The supply cable of an outdoor drum motor is connected in this enclosure, on the end of the motor's fixed shaft. Heights run outward from the conveyor bracket's outer face.

- The shaft is 40 mm across, with flats 29.8 mm apart, and ends at 4 mm. It has an M20 × 1.5 inner thread; a nipple with a 24 mm hexagon, 6 mm high, clamps the enclosure to it over a 26 mm rubber ring, 1.6 mm thick when fitted. The enclosure must not turn.
- Inside: a terminal board 76 × 42 mm with two M4 screws 62 mm apart, and nine leads that spread out behind it from the shaft.
- Two M5 earth screws and a two-way connector strip with one M2.5 screw.
- An M25 × 1.5 cable gland, pointing down.
- A lid closes the outer side. With it, 100 mm of height is free.
- IP55.

Plan for 1,500 a year.

A tight, stiff shell with threads in many places suits a casting, and 1,500 a year repay a permanent die. A356 casts soundly in it and resists weather under paint. The walls are 4.5 mm at the rim and drafted by 2°.

A boss at the back has a slot 30 mm wide and 4 mm deep. It straddles the shaft's flats, so the box can't turn. A recess 1.6 mm deeper sets how far the rubber ring is squeezed.

The box is 128 × 112 mm and 66 mm high, which leaves room for a lid. Two posts hold the board at 34 mm. The nipple's head ends at 17 mm, which leaves 17 mm between it and the board for the leads. Three pedestals lean on the walls and bring the earth screws and the strip up to 25 mm, within reach of a screwdriver. The gland has a thickened, milled pad in the lower wall. Four corner pillars take M5 lid screws in blind threads.

The part in CadQuery (millimetres):

```python
"""Terminal box. Origin on the shaft's axis, in the back of the boss that straddles the flats."""

import math
import cadquery as cq

across_flats = 29.8
box_spigot_length = 4
box_length, box_width, box_drop, box_corner, box_wall, box_draft = 128, 112, 6, 9, 4.5, 2
box_floor, box_height, box_boss_d, box_back, die_stock, die_fillet = 11, 66, 56, 8, 1.5, 2
rubber_gap = 1.6
gasket_recess_d = 28
box_screw_inset, box_pillar_d = 8, 14
gland_d = 25
gland_height = 44
gland_pad_width = 38
gland_pad_height = 4
nipple_d = 20
nipple_seat_d = 36
board_height = 34
board_screw_span = 62
pedestal_offset, pedestal_height, pedestal_width, post_d, supply_earth_y = 48, 25, 15, 9, -22
earth_thread_depth = 10
pitch = {2.5: 0.45, 3: 0.5, 4: 0.7, 5: 0.8, 6: 1, 10: 1.5}


def tan(degrees):
    return math.tan(math.radians(degrees))


def drilled(d, depth, thread, thread_depth, point=118):
    """The room of a blind hole below z = 0, with the drill's point and the thread at its major diameter."""
    return (
        cq.Workplane("XZ")
        .polyline([
            (0, 0),
            (thread / 2, 0),
            (thread / 2, -thread_depth),
            (d / 2, -thread_depth),
            (d / 2, -depth),
            (0, -depth - d / 2 / tan(point / 2)),
        ])
        .close()
        .revolve(360, (0, 0, 0), (0, 1, 0))
    )


def tapped(d, depth):
    return drilled(round(d - pitch[d], 1), depth + 3 * pitch[d], d, depth)


box_screws = [(x * (box_length / 2 - box_screw_inset), y * (box_width / 2 - box_screw_inset) - box_drop) for x in (-1, 1) for y in (-1, 1)]
board_screws = [(x * board_screw_span / 2, 0) for x in (-1, 1)]
gland_y = -box_width / 2 - box_drop - gland_pad_height


def box_outline():
    return (
        cq.Sketch()
        .push([(0, -box_drop)])
        .rect(box_length, box_width)
        .reset()
        .vertices()
        .fillet(box_corner)
        .reset()
    )


def box_opening():
    """The room between the box's walls and its four pillars."""
    return (
        cq.Sketch()
        .push([(0, -box_drop)])
        .rect(box_length - 2 * box_wall, box_width - 2 * box_wall)
        .reset()
        .push(box_screws)
        .circle(box_pillar_d / 2, mode="s")
        .reset()
        .clean()
        .vertices()
        .fillet(5)
        .reset()
    )


pedestals = [(-pedestal_offset, 0), (-pedestal_offset, supply_earth_y), (pedestal_offset, 0)]  # motor's earth, supply's earth, strip
box_threads = [(5, 14, box_height, box_screws), (4, 12, board_height, board_screws), (5, earth_thread_depth, pedestal_height, pedestals[:2]), (2.5, 7, pedestal_height, pedestals[2:])]  # size, depth, height, places


def box_room():
    """The inside of the box as cast, with two posts for the terminal board and three pedestals that lean on the walls."""
    top, floor = box_height + die_stock, box_floor + die_stock
    leaning = (
        cq.Workplane("XY", origin=(0, 0, floor))
        .pushPoints([(x + math.copysign(pedestal_width, x), y) for x, y in pedestals])
        .slot2D(3 * pedestal_width, pedestal_width)
        .extrude(pedestal_height - floor, taper=box_draft)
    )
    posts = (
        cq.Workplane("XY", origin=(0, 0, floor))
        .pushPoints(board_screws)
        .circle(post_d / 2 + (board_height - floor) * tan(box_draft))
        .extrude(board_height - floor, taper=box_draft)
    )

    def in_corner(edge):
        """Whether an edge lies on the floor, or where a pedestal meets the wall."""
        center = edge.Center()
        on_wall = abs(center.x) > pedestal_offset + pedestal_width / 2 and center.z < pedestal_height + 1
        return center.z < floor + 0.01 or on_wall

    return (
        cq.Workplane("XY", origin=(0, 0, top))
        .placeSketch(box_opening())
        .extrude(floor - top, taper=box_draft)
        .cut(leaning)
        .cut(posts)
        .edges()
        .filter(in_corner)
        .fillet(die_fillet)
    )


def box_casting():
    top, pad = box_height + die_stock, gland_pad_width / 2
    lean_x = pad * math.cos(math.radians(2 * box_draft))
    lean_z = gland_height - pad * math.sin(math.radians(2 * box_draft))
    rim_x = lean_x + (top - lean_z) * tan(2 * box_draft)
    boss = (
        cq.Workplane("XZ")
        .polyline([
            (0, 0),
            (box_boss_d / 2 - 1, 0),
            (box_boss_d / 2, box_back),
            (box_boss_d / 2 + 4, box_back),
            (box_boss_d / 2 + 4, box_floor),
            (0, box_floor),
        ])
        .close()
        .revolve(360, (0, 0, 0), (0, 1, 0))
        .edges(cq.selectors.RadiusNthSelector(1))
        .fillet(die_fillet)
        .faces("<Z")
        .edges()
        .fillet(1.5)
    )
    gland_pad = (
        cq.Workplane("XZ", origin=(0, -box_width / 2, 0))
        .moveTo(-rim_x, top)
        .lineTo(-lean_x, lean_z)
        .threePointArc((0, gland_height - pad), (lean_x, lean_z))
        .lineTo(rim_x, top)
        .close()
        .extrude(box_drop + gland_pad_height)
    )
    return (
        cq.Workplane("XY", origin=(0, 0, top))
        .placeSketch(box_outline())
        .extrude(box_back - top, taper=box_draft)
        .faces("<Z")
        .edges()
        .fillet(2 * die_fillet)
        .union(boss)
        .union(gland_pad)
        .edges(cq.selectors.BoxSelector(
            (-rim_x, -box_width / 2 - box_drop, gland_height - pad),
            (rim_x, -box_width / 2, box_height),
        ))
        .fillet(die_fillet)
        .cut(box_room())
    )


box = (
    box_casting()
    .cut(cq.Workplane("XY", origin=(0, 0, box_height)).rect(2 * box_length, 2 * box_width).extrude(2 * die_stock))
    .cut(cq.Workplane("XY").rect(across_flats + 0.2, box_width).extrude(box_spigot_length))
    .cut(cq.Workplane("XY").circle(gasket_recess_d / 2).extrude(box_spigot_length + rubber_gap))
    .cut(cq.Workplane("XY").circle(nipple_d / 2 + 0.25).extrude(box_floor + 2 * die_stock))
    .cut(cq.Workplane("XY", origin=(0, 0, box_floor)).circle(nipple_seat_d / 2).extrude(2 * die_stock))
    .cut(
        cq.Workplane("XZ", origin=(0, gland_y, gland_height))
        .circle(gland_d / 2)
        .extrude(-(gland_pad_height + 2 * box_wall))
    )  # M25 x 1.5
)
for d, depth, z, places in box_threads:
    for x, y in places:
        box = box.cut(tapped(d, depth).translate((x, y, z)))

result = box
```
